Design the grey trim panel that fills the opening in the left side of a toy robot's base. It should look like a machine's control panel. x runs forward, z up from the floor, y outward from the robot's middle.

The opening is 119 x 42 mm (x -58 to 62, z 17.5 to 60), with an inner land at y = 82. The panel goes in from inside. Three bosses of the housing, 5.4 mm across with 2.1 mm holes, end at y = 75.5, at (x, z) = (-58.5, 43.5), (8, 65.5) and (57, 47.5). Three pillars behind end at y = 80.1, at x = -31.6, -12 and 48.4, z = 19.

A red disc, 20 mm across with a 24 x 1.4 mm flange, comes in from behind at (25, 36.8), its flange's front at y = 82.6, and is cemented there.

A child's finger pushes anywhere with 30 N. 50,000 a year; drops from 850 mm.

I mould the panel in grey ABS, drawn sideways, 1.6 mm thick. Its edge laps 1.6 mm behind the opening, so the housing holds it against an outward pull and hides its rim.

The bosses lie at or outside the opening's edge, so the plate grows round lobes there. On each lobe a cup slips over the boss and takes a screw from inside. No screw shows.

All three screws sit high. The lower edge is left to rest on the pillars: the back lies at y = 80.4, so a finger moves it 0.3 mm before they bear.

Relief gives the control-panel look: seven ribs, a pipe, three keys in shallow grooves, and a ring round the red disc. Ribs and keys rise 2.1 mm and are hollow behind, to keep the walls near 1.6 mm and avoid sink marks. The pipe rises 1.3 mm: solid, it would be 2.9 mm thick with the plate, and likely to sink in plain sight. So a groove runs along its back, 2 mm wide and 1.3 mm deep, which leaves 1.6 mm. Its ends open into the hollows of the rib and the ring that the pipe meets, so that no thin web stands between them. The ring has a 20.2 mm hole and a seat at 82.6 for the disc's flange. Only the cement there holds the disc against a finger: 30 N on 124 mm² is 0.24 MPa, which cemented ABS bears easily.

The part in CadQuery (millimetres):

```python
"""Left side panel."""

import math
import cadquery as cq

THIN = 1.6
DRAFT = 1.0
PIN_DRAFT = 0.6
PLAY = 0.1
CLEAR_D = 3.0
BOSS_D = 5.4
WELL_WALL = 1.3
POD_OUT = 85
POD_OUTLINE = [
    (0, 3, 0, 17.5), (25, 3.1, 20, 17.5), (50, 3.2, 39, 17.5), (70, 3.3, 52, 17.6), (82, 4.8, 57.5, 18.8), (88.8, 11, 60.6, 21.3),
    (90.6, 20, 61.6, 24.8), (87.8, 32.5, 59.6, 30.3), (79.8, 51, 53.6, 40), (68.6, 67.4, 46.7, 49.7), (55.6, 80.8, 40.5, 55.9),
    (44, 87, 35, 58.8), (32, 89, 28.5, 59.8), (15.8, 88.2, 16, 59.2), (-14.3, 84.3, -6, 56.7), (-45, 79.2, -28, 52.6), (-61, 76, -38, 50.2),
    (-71.2, 72.3, -44, 47.8), (-77.8, 66, -48.3, 44.6), (-82.3, 57, -51.8, 41), (-87.1, 40.4, -55.8, 34.5), (-91.8, 22, -57.8, 27),
    (-91.7, 12.5, -57, 22.7), (-88, 6.2, -54.8, 19.5), (-80, 3.5, -50, 17.7), (-60, 3.2, -38, 17.5), (-30, 3.1, -19, 17.5)]
PANEL_Y, PANEL_LAP = 82, 1.6
PANEL_SCREWS, PANEL_SEAT = [(-58.5, 43.5), (8, 65.5), (57, 47.5)], 75.5
PANEL_RIBS = [(-43.3, -35.4, 45.3), (-50.2, -35.4, 39.8), (-53.9, -22.2, 34.3), (-11.5, 11.3, 51), (-13.6, 9.1, 45.4), (-17.3, 7.4, 39.8), (-18.4, 7.4, 34.3)]  # from, to, height
PANEL_RIB_W, PANEL_RELIEF = 4.7, 2.1
PANEL_PIPE = [(-9, 34.3), (-9, 19.8, 7), (21, 19.8), (21, 24.8), (-4, 24.8, 2), (-4, 34.3)]
PIPE_GROOVE = [(-7.5, 34.3), (-7.5, 21.3, 5.5), (20, 21.3), (20, 23.3), (-5.5, 23.3, 3.5), (-5.5, 34.3)]  # along the pipe's back, into the hollows of a rib and the ring
SQUARE_X, SQUARE_Z, SQUARE_PITCH, SQUARE_SIZE, SQUARE_GROOVE = -46.5, 24.8, 14.7, (11.2, 9.8), 0.6
HUB_AT, HUB_RING_R, RED_R = (25, 36.8), 17, 10


def tan(degrees):
    return math.tan(math.radians(degrees))


def prism(sketch, base, tip, draft=DRAFT):
    """The sketch, drawn in (x, z), from the height base to the height tip; it narrows by its draft."""
    return cq.Workplane("XZ", origin=(0, base, 0)).placeSketch(sketch).extrude(base - tip, taper=draft)


def turned(profile, at):
    """The profile's corners (radius, height) revolved about the line along y through at."""
    return cq.Workplane("XY", origin=(at[0], 0, at[1])).polyline(profile).close().revolve(360, (0, 0, 0), (0, 1, 0))


def rod(at, d, start, end, draft=0.0):
    """A round bar of diameter d at the height start, which widens by its draft toward the height end."""
    return turned([(0, start), (d / 2, start), (d / 2 + abs(end - start) * tan(draft), end), (0, end)], at)


def slot(rib, inset, base, tip):
    """A drafted bar with round ends, inset from the rib's outline."""
    x0, x1, z = rib
    return (
        cq.Workplane("XZ", origin=((x0 + x1) / 2, base, z))
        .slot2D(x1 - x0 - 2 * inset, PANEL_RIB_W - 2 * inset)
        .extrude(base - tip, taper=DRAFT)
    )


def squares(grow, radius):
    """The outlines of the three keys, grown all round."""
    places = [(SQUARE_X + k * SQUARE_PITCH, SQUARE_Z) for k in range(3)]
    w, h = SQUARE_SIZE
    return cq.Sketch().push(places).rect(w + 2 * grow, h + 2 * grow).reset().vertices().fillet(radius)


def elbow(corners, base, tip):
    """A drafted pipe with one bend: a block with a round corner, less the block inside the bend."""
    (left, top), (_, low, outer_r), (right, _), (_, high), (inner, _, inner_r), _ = corners
    block = cq.Sketch().polygon([(left, low), (right, low), (right, top), (left, top), (left, low)])
    far_x, far_z = right + 5, top + 5
    notch = cq.Sketch().polygon([(inner, high), (far_x, high), (far_x, far_z), (inner, far_z), (inner, high)])
    return prism(block.vertices("<X and <Y").fillet(outer_r), base, tip).cut(
        prism(notch.vertices("<X and <Y").fillet(inner_r), base, tip, -DRAFT)
    )


def shrunk(points, inset):
    """A closed, anticlockwise run of points, moved inward."""
    moved = []
    for a, b, c in zip(points[-1:] + points[:-1], points, points[1:] + points[:1]):
        way = ((b - a).normalized() * (c - b).Length + (c - b).normalized() * (b - a).Length).normalized()
        moved.append(b + cq.Vector(-way.y, way.x) * inset)
    return moved


POD_EDGE, PANEL_EDGE = ([cq.Vector(*row[k:k + 2]) for row in POD_OUTLINE] for k in (0, 2))

NEST_D = BOSS_D + 0.5  # a well that slips over a boss
PANEL_BACK = PANEL_Y - THIN
RED_SEAT = PANEL_Y + 0.6


def make_left_side_panel():
    """Ribs, a pipe, three keys in grooves and a ring in relief, all hollow from behind; three cups slip over the pod's bosses."""
    top, cup_foot = PANEL_Y + PANEL_RELIEF, PANEL_SEAT - 1.6

    # the plate, a closed curve through one point for each place of the pod's outline
    run = [0.0]
    for k in range(len(PANEL_EDGE)):
        n = (k + 1) % len(PANEL_EDGE)
        run.append(run[-1] + (POD_EDGE[k] + PANEL_EDGE[k] - POD_EDGE[n] - PANEL_EDGE[n]).Length)
    panel = (
        cq.Workplane("XZ", origin=(0, PANEL_BACK, 0))
        .spline([(p.x, p.y) for p in shrunk(PANEL_EDGE, -PANEL_LAP)], periodic=True, parameters=run, makeWire=True)
        .extrude(-THIN)
    )

    # lobes and cups at the screws
    for x, z in PANEL_SCREWS:
        lobe = cq.Vector(x, z) + cq.Vector(-x, HUB_AT[1] - z).normalized() * 2.2
        panel = panel.union(rod((lobe.x, lobe.y), 14, PANEL_Y, PANEL_BACK, DRAFT))
    for at in PANEL_SCREWS:
        panel = panel.union(rod(at, NEST_D + 2 * WELL_WALL, cup_foot, PANEL_BACK + 0.5, DRAFT))

    # pipe and ribs
    panel = panel.union(elbow(PANEL_PIPE, PANEL_Y - 1, PANEL_Y + 1.3).faces(">Y").edges().fillet(1.2))
    for rib in PANEL_RIBS:
        panel = panel.union(slot(rib, 0, PANEL_Y - 1, top).faces(">Y").edges().fillet(1.9))

    # keys in their grooves
    panel = panel.cut(prism(squares(SQUARE_GROOVE, 2 + SQUARE_GROOVE), PANEL_Y + 0.1, PANEL_Y - SQUARE_GROOVE))
    panel = panel.union(prism(squares(0, 2), PANEL_Y - 1, top).faces(">Y").edges().fillet(0.8))

    # ring
    ring = turned([(0, PANEL_Y - 1), (HUB_RING_R + 0.2, PANEL_Y - 1), (HUB_RING_R - 0.6, PANEL_Y + 3),
                   (RED_R + 3, PANEL_Y + 3), (RED_R, PANEL_Y + 2), (0, PANEL_Y + 2)], HUB_AT)
    ring = ring.edges(cq.selectors.RadiusNthSelector(-2)).fillet(2)
    ring = ring.edges(cq.selectors.RadiusNthSelector(1)).fillet(1)
    panel = panel.union(ring)

    # hollows from behind
    for rib in PANEL_RIBS:
        panel = panel.cut(slot(rib, 1.5, PANEL_BACK - 0.5, top - THIN))
    panel = panel.cut(elbow(PIPE_GROOVE, PANEL_BACK - 0.5, PANEL_Y + 1.3 - THIN))
    panel = panel.cut(prism(squares(-THIN, 0.8), PANEL_BACK - 0.5, top - THIN))
    hollow = turned([(0, PANEL_BACK - 1), (HUB_RING_R - THIN, PANEL_BACK - 1), (HUB_RING_R - 2.2, RED_SEAT),
                     (RED_R + PLAY, RED_SEAT), (RED_R + PLAY, POD_OUT + 2), (0, POD_OUT + 2)], HUB_AT)
    panel = panel.cut(hollow.edges(cq.selectors.RadiusNthSelector(1)).fillet(0.8))

    # wells in the cups
    mouth_r = NEST_D / 2 + (POD_OUT - cup_foot) * tan(PIN_DRAFT)
    for at in PANEL_SCREWS:
        panel = panel.cut(turned([(0, cup_foot - 1), (CLEAR_D / 2, cup_foot - 1), (CLEAR_D / 2, PANEL_SEAT),
                                  (NEST_D / 2, PANEL_SEAT), (mouth_r, POD_OUT), (0, POD_OUT)], at))
    return panel


result = make_left_side_panel()
```
